- Soft facing between a steel clamp bar and the sheet metal that it holds on a shear's table.
- The bar's underside is 990 mm long and 20 wide. It is hollow lengthwise by 1.4, and the facing follows it.
- Raised, that underside stands 9.5 above the table at its ends and 10.9 in the middle. Sheet up to 2 thick must slide in below the facing, but the opening left for fingers may be no more than 8 high.
- Load: 1.5 kN in all. At worst it rests on a strip of sheet only 100 wide.
- The facing must grip oily sheet without marking it, and mustn't spread past the bar's sides when squeezed.
- Table and blades are oiled daily; the workshop is unheated.
- 300 machines a year, one facing each.

Oil rules out natural rubber, which swells in it, so the sole is NBR. Rubber also evens out the pressure along a bar that never lies perfectly flat, and leaves no marks on the sheet.

**Thickness.** The opening is largest in the middle, where anything under 10.9 - 8 = 2.9 would leave too much room for fingers. At 4 mm the opening is 5.5 at the ends and 6.9 in the middle, and 2 mm sheet still passes easily.

**Width.** A 12 mm strip along the middle of the bar leaves 4 free on each side, into which the squeezed rubber can bulge. If the whole force stood on a 100 mm strip of sheet, the pressure would be 1500 / (100 x 12) = 1.25 MPa.

**Making.** It is a plain strip, cut straight from 4 mm sheet. Rubber bends easily enough to take up the bar's slight hollow as it is glued on, so no mould is needed.

The model, in OpenSCAD:

```openscad
// Clamp sole. A strip that is glued into the bar's hollow. Origin: level with the bar's ends, at the table's middle.

$fn = 96;

BAR_LEFT = -390;
BAR_RIGHT = 600;
BAR_CAMBER = 1.4;  // the underside is hollow: its ends land first, and the cam bends it flat
BAR_CAMBER_R = pow(BAR_RIGHT - BAR_LEFT, 2) / 8 / BAR_CAMBER + BAR_CAMBER / 2;
SOLE_W = 12;
SOLE_H = 4;  // rubber of 50 Shore A

// Height of the hollow at x, above the bar's ends.
function camber(x) =
    sqrt(pow(BAR_CAMBER_R, 2) - pow(x - (BAR_LEFT + BAR_RIGHT) / 2, 2))
    - BAR_CAMBER_R + BAR_CAMBER;

// The side of the sole, as it lies in the clamp bar's hollow.
module sole_band() {
    xs = [for (i = [0 : $fn]) BAR_LEFT + (BAR_RIGHT - BAR_LEFT) * i / $fn];
    polygon(concat(
        [for (i = [0 : $fn]) [xs[i], camber(xs[i]) - SOLE_H]],
        [for (i = [$fn : -1 : 0]) [xs[i], camber(xs[i])]]
    ));
}

rotate([90, 0, 0])
    linear_extrude(height = SOLE_W, center = true)
        sole_band();
```
